Guides a reciprocating bar in a sewing head.

- Bar: hardened and ground, 7.96 mm in diameter, 40 mm stroke, 3,000 strokes a minute, top speed 6.6 m/s. Side load about 50 N.
- Housing: aluminium, with 12 mm bores through walls only 6 or 10 mm thick.
- At the 10 mm wall nothing may stand into the chamber, where a block on the bar comes within 3 mm of the wall. Outside, the needle clamp rises to 34 mm from the chamber's inner face.
- In one place a spring, 11 mm outside and 8.6 mm inside, pushes on its end with up to 38 N.
- An oil wick touches the bar beside it.
- 600 a year.

The bar runs fast against a small side load with a little oil, which suits phosphor bronze on a hardened shaft.

Length is what steadies the bar. The bush is 32 mm long, four bar diameters, and 2 mm short of the needle clamp. At the 10 mm wall it is set flush with the chamber's inner face, so it hangs out below and leaves the chamber clear. The side load is then 50 / (8 × 32) = 0.2 MPa.

Only 6 or 10 mm of wall grips it, so it is turned to 12.04 mm, a press fit of 0.04 mm in the 12 mm bore. Its 2 mm wall gives the spring a flat end to push on.

The bore is 8 mm, which leaves the bar 0.04 mm. Pressing closes it slightly, so it is reamed again in the housing, in line. Bore and outside are turned in one chucking, and both ends have a 0.5 mm lead-in.

CAD program (CadQuery, mm):

```python
"""Bar bush. Pressing closes its bore by 0.03; it is drawn as reamed again in line afterwards"""

import cadquery as cq

LEAD_IN = 0.5
BUSH_PRESS = 0.04
BAR_D = 8
BUSH_D = 12
BUSH_L = 32


bush = (
    cq.Workplane("XY")
    .circle((BUSH_D + BUSH_PRESS) / 2)
    .extrude(BUSH_L)
    .edges("%CIRCLE")
    .chamfer(LEAD_IN)
    .faces(">Z")
    .workplane()
    .hole(BAR_D)
)

result = bush
```
